Job: one of four landing legs for an 86 g toy drone. The owner pushes it in by hand, and pulls it out to replace it.

Heights are from the floor, distances from the craft's vertical centre line, out along the leg.

The socket opens in the belly at 51 mm and is 7 mm deep. In plan it is a D: a flat inner face at 27.8 mm, a rounded outer end at 46.8 mm, and 8.4 mm across at the flat, with sides that close by 3 degrees toward the rounded end. All its faces taper 0.6 degrees upward. Each side wall has a window from 28.0 to 35.4 mm out, whose lower edge is at 55.7 mm.

The foot should stand at least 65 mm out, so that the craft doesn't tip. A hard landing must not shake the leg loose. After a 1 m fall onto concrete it may stay bent but must not snap. 400,000 a year.

Bending without snapping points to polypropylene, and the volume to a mould. A solid leg would be heavy and slow to cool, so it is a channel, open toward the craft's centre, with 0.8 mm side walls. A long flute in the outer face leaves about 1 mm of web behind it.

The leg sweeps out from the socket to a foot 10.8 mm wide that reaches from about 70 to 79 mm.

Its head fills the socket's full 7 mm and is 0.04 mm oversize on each face, so it doesn't rattle. A barb on each side wall stands out 0.45 mm and hooks over the window's lower edge. The barb's back leans about 23 degrees: it takes up play, and lets go at a firm pull.

Thin channel walls would simply fold inward under the barbs. A cross rib just below the head, at 49.4 mm, ties them together.

The part in build123d (millimetres):

```python
"""Leg."""

import functools
import math
from build123d import *

PARTING = 64  # where the body's two shells meet, above the floor; BELLY and LEG_CATCH count from it
DRAFT = 0.6
BELLY = -13
LEG = [(4.5, 68.9, 75, 3.4), (10, 67.3, 73, 3.35), (17, 64.2, 70, 3.4), (25, 59.6, 65.4, 3.5), (33, 53.7, 59.9, 3.7), (40, 45.8, 54.3, 3.9), (46, 36.2, 49.8, 4.1), (50.6, 27.8, 46.8, 4.25)]
FOOT = [(0, 69.8, 78.6, 5.3), (1.2, 69.6, 78.7, 5.4), (2.8, 69.2, 77.2, 4.5), LEG[0]]
LEG_FLUTE = [(7, 0.6, -0.3), (10, 1.3, 0.7), (17, 1.8, 1.1), (25, 2, 1.3), (33, 2.2, 1.5), (40, 2.4, 1.6), (44, 2.1, 1.3), (47.5, 0.8, -0.3)]  # height, half width, depth
LEG_CHANNEL = [(3.4, 6.9), (5.5, 3.4), (10, 1.7), (17, 2.05), (25, 2.3), (33, 2.5), (40, 2.6), (46, 1.9), (50.6, 1.1)]  # height, and what is left behind the outer face
LEG_WALL = 0.8
LEG_SOCKET = 7
LEG_TIE = 49.4
LEG_BARB, LEG_BARB_XS, LEG_CATCH = 0.45, (28.1, 35.2), BELLY + 4.7
BARB_BACK = 25  # the lean of a barb's back: it takes up the play, and lets go at a firm pull


def lean(height, angle=DRAFT):
    return abs(height) * math.tan(math.radians(angle))


def between(a, b, share):
    return tuple(p + (q - p) * share for p, q in zip(a, b))


def row_at(rows, value):
    """A table's row at any value of its first column."""
    a, b = next(((a, b) for a, b in zip(rows, rows[1:]) if value <= b[0]), rows[-2:])
    return between(a, b, (value - a[0]) / (b[0] - a[0]))


def leg_section(z, inner, outer, w, nose=2.6):
    """A D: flat toward the centre, with drafted sides and a round nose."""
    front = w - lean(outer - inner - nose, 3)
    with BuildLine(Plane.XY.offset(z)) as outline:
        Polyline((outer - nose, front), (inner, w), (inner, -w), (outer - nose, -front))
        Bezier((outer - nose, -front), (outer + nose / 3, -front + lean(nose * 4 / 3, 3)), (outer + nose / 3, front - lean(nose * 4 / 3, 3)), (outer - nose, front))
    return Face(Wire(outline.edges()))


def leg_flute():
    """The long hollow in the leg's outer face."""
    sections = []
    for z, w, depth in LEG_FLUTE:
        outer = row_at(LEG, z)[2]
        with BuildLine(Plane.XY.offset(z)) as outline:
            floor = ThreePointArc((outer - depth + 0.45 * w, -w), (outer - depth, 0), (outer - depth + 0.45 * w, w))
            Polyline(floor @ 1, (outer + 3, w + 1.2), (outer + 3, -w - 1.2), floor @ 0)
        sections.append(Wire(outline.edges()))
    return Solid.make_loft(sections)


@functools.cache
def leg_body():
    with BuildPart() as leg:
        loft([leg_section(*row) for row in LEG])
        loft([leg_section(*row, nose=nose) for row, nose in zip(FOOT, (6, 6, 4.6, 2.6))])
        add(leg_flute(), mode=Mode.SUBTRACT)
    return leg.part.solid()


def leg_channel(more=0.0):
    """The leg is cored out from its inner side, up through its tenon."""
    sections = []
    for z, web in LEG_CHANNEL:
        _, inner, outer, w = row_at(LEG, z)
        sections.append(leg_section(z, inner - 4, outer - web + more, w - LEG_WALL + lean(4, 3) + more, nose=2))
    with BuildPart() as channel:
        loft(sections)
        extrude(sections[-1], amount=LEG_SOCKET + 2, dir=(0, 0, 1))
    return channel.part


def tenon(low, top, more=0.0):
    """The leg's head, grown by more on each face; low and top count from PARTING. It is too deep to tip out, whichever way the foot is pushed."""
    _, inner, outer, w = LEG[-1]
    grown = [(z, more - lean(z - LEG[-1][0] + PARTING) * (1 if z > LEG[-1][0] - PARTING else -1)) for z in (low, top)]
    return Solid.make_loft([leg_section(z, inner - by, outer + by, w + by, nose=2.6 + by).outer_wire() for z, by in grown], ruled=True)


def leg_tie():
    """A rib across the channel, under the tenon: the walls that carry the barbs stand on it"""
    inner, outer = LEG[-1][1] - 1, LEG[-1][2] + 2
    with BuildPart() as tie:
        with BuildSketch(Plane.XZ):
            Polygon((inner, LEG_TIE), (outer, LEG_TIE - lean(outer - inner)), (outer, LEG_TIE + LEG_WALL - 0.1 + lean(outer - inner)), (inner, LEG_TIE + LEG_WALL - 0.1), align=None)
        extrude(amount=LEG[-1][3] + 1, both=True)
    return tie.part


def leg_barb():
    """A barb along each wall of the tenon hooks over the socket's side."""
    w, catch, top = LEG[-1][3] - lean(LEG_CATCH - BELLY), PARTING + LEG_CATCH, PARTING + BELLY + LEG_SOCKET
    rise = lean(LEG_BARB, BARB_BACK)
    with BuildPart() as barb:
        with BuildSketch(Plane.YZ.offset(LEG_BARB_XS[0])):
            Polygon((w - 0.4, catch), (w - 0.05, catch), (w + LEG_BARB, catch + rise), (w + LEG_BARB, catch + rise + 0.3), (w - 0.4, top - 0.1), align=None)
        run = LEG_BARB_XS[1] - LEG_BARB_XS[0]
        extrude(amount=run, dir=(1, -lean(1, 3), 0))
    return barb.part


with BuildPart() as leg:
    add(leg_body())
    add(tenon(LEG[-1][0] - PARTING, BELLY + LEG_SOCKET).translate((0, 0, PARTING)))
    add([leg_barb(), leg_barb().mirror(Plane.XZ)])
    add(leg_channel() - leg_tie(), mode=Mode.SUBTRACT)
    split(bisect_by=Plane((FOOT[0][1] + 0.5, 0, 0), z_dir=(-lean(1, 0.7), 0, 1)), keep=Keep.TOP)  # draft on the sole

result = leg.part
```
